- Keeps steam and splashes (IP54) out of the seam between a robot joint's housing and its plastic cap.
- Housing: a tube of 82 mm outside and 74 mm bore, cut off on a plane 15° from square. The gasket lies on that cut, stuck to it by its own adhesive back.
- Cap: its 2 mm wall stands over the housing's outer edge, parallel to the cut, 2.7 mm away, give or take 0.3 mm.
- Ribs on the cap slide into the bore with 0.15 mm of play, so nothing may stand into it.
- The cap comes off for service and goes back on.
- The joint gets warm, and the outside is wiped daily.
- Yearly need: 1,800, three to an arm.

A gap that varies by 0.6 mm in all calls for something soft. Solid rubber would push the plastic cap up at the tight end. Closed-cell silicone foam, 4 mm thick, is squeezed to 2.7 mm, or by 32 %. At the limits of the gap that becomes 25 % and 40 %, so it neither opens nor goes solid.

The slanted cut turns the round tube into an ellipse. The outline is therefore 82 mm one way and 82 / cos 15° = 84.9 mm the other, and the bore 74 by 76.6 mm. A hole of the bore's size would let the ring cover the whole rim, but not clear the ribs: the ring's edges are square to the cut, so they lean by 4 x sin 15° = 1.0 mm from the line of the tube, and at the high side the hole's upper edge would hang 0.9 mm into the ribs' way. The hole is therefore 77 by 79.7 mm, which clears the ribs by 0.6 mm and still leaves about 1 mm of foam under the cap's wall at the high side. The ring takes the outer 2.5 mm of the 4 mm rim. At the low side the outer edge leans out by up to 1 mm, as a soft lip.

A flat ring of one thickness is die cut from sheet, with no mould to pay for.

The model, in FreeCAD:

```python
"""Small gasket."""

import math
import FreeCAD as App
import Part
from FreeCAD import Vector

r = 41
chamber = 37
SLANT = 15  # of the seam under each cap
GASKET = 4
HOLE_PLAY = 1.5  # of the hole round the bore: its edge leans 1.0 inward at the high side, where the cap's ribs pass

stretch = 1 / math.cos(math.radians(SLANT))


def oval(radius):
    edge = Part.Ellipse(Vector(0, 0, 0), radius * stretch, radius).toShape()
    return Part.Face(Part.Wire([edge])).extrude(Vector(0, 0, GASKET))


part = oval(r).cut(oval(chamber + HOLE_PLAY))

result = part
Part.show(result)
```
